Two of these screws join an aluminium wafer plate to a ceramic arm in a vacuum chamber. Each locates the arm sideways and holds a compressed spring whose force must not depend on tightening.

- Datum: the floor of a 3.5 mm counterbore in the plate's boss, 1.5 mm deep. Below it is a blind M2.5 thread, 6.0 deep, drilled to 6.9.
- The arm has a 3.5 mm locating hole for one screw. For the other it has a slot 3.5 mm wide and 3.8 long, in line with the first, so that the hot plate can grow. Both run from 1.9 to 4.2 mm above the datum.
- The spring stands on the arm at 4.2 mm. It is 5.6 mm outside and 3.8 inside, and gives 24 N when held at 6.0 mm long.
- Around the spring is a 6 mm pocket; a cover comes down to 12.4 mm above the datum.
- Works at 400 °C in fluorine cleaning plasma. No gas may stay trapped.
- Needed: 600 a year.

Tightening must not set the spring's force, so the screw stops on a shoulder. The shank is 10.2 mm long: 4.2 to the spring's seat plus 6.0 of spring. At 3.48 mm across it has 0.02 mm of play in the locating hole.

Alloy C-22 is chosen for hot fluorine. The screw is turned and its 0.8 mm driver slot sawn. The head is 5.6 mm across to cover the spring, and 2 mm high, which leaves 0.2 mm below the cover.

A 1 mm relief lets the shoulder seat fully. The remaining 4.2 mm of thread spreads 24 N over about 33 mm², 0.7 MPa on the soft aluminium. A 0.8 mm vent runs right through and empties the blind hole. The relief, 1.9 mm across around that vent, is the weakest section. The spring puts 24 N / 2.3 mm² = 10 MPa on it; tightening adds to that, so it must be light.

The model, in CadQuery:

```python
"""Hub screw. Origin: the shoulder, which seats in the boss and sets the spring's length. The vent lets out the gas under the tip."""

import cadquery as cq

PLATE_T = 4.5
BOSS_TOP = 12.3
BOSS_SEAT = 1.5
DISC_T = 3.5
COLLAR_H = 4
HUB_Z = PLATE_T + DISC_T + COLLAR_H
SHANK_D = 3.5
SHANK_PLAY = 0.02
HEAD_D, HEAD_H, DRIVE_W, DRIVE_DEPTH = 5.6, 2, 0.8, 0.9
THREAD_L, RELIEF_D, RELIEF_L, VENT_D = 5.2, 1.9, 1, 0.8
SPRING_L = 6
SCREW_D = 2.5
HUB_FLOOR = 3
POST_CHAMFER = 0.3
SHANK_L = HUB_Z + HUB_FLOOR + SPRING_L - BOSS_TOP + BOSS_SEAT

screw = (
    cq.Workplane("XY")
    .circle((SHANK_D - SHANK_PLAY) / 2)
    .extrude(SHANK_L)
    .faces(">Z")
    .workplane()
    .circle(HEAD_D / 2)
    .extrude(HEAD_H)
    .faces(">Z")
    .workplane()
    .rect(2 * HEAD_D, DRIVE_W)
    .cutBlind(-DRIVE_DEPTH)
    .faces("<Z")
    .workplane()
    .circle(RELIEF_D / 2)
    .extrude(RELIEF_L)
    .faces("<Z")
    .workplane()
    .circle(SCREW_D / 2)
    .extrude(THREAD_L - RELIEF_L)
    .faces("<Z")
    .edges()
    .chamfer(POST_CHAMFER)
    .faces("<Z")
    .workplane()
    .hole(VENT_D)
)

result = screw
```
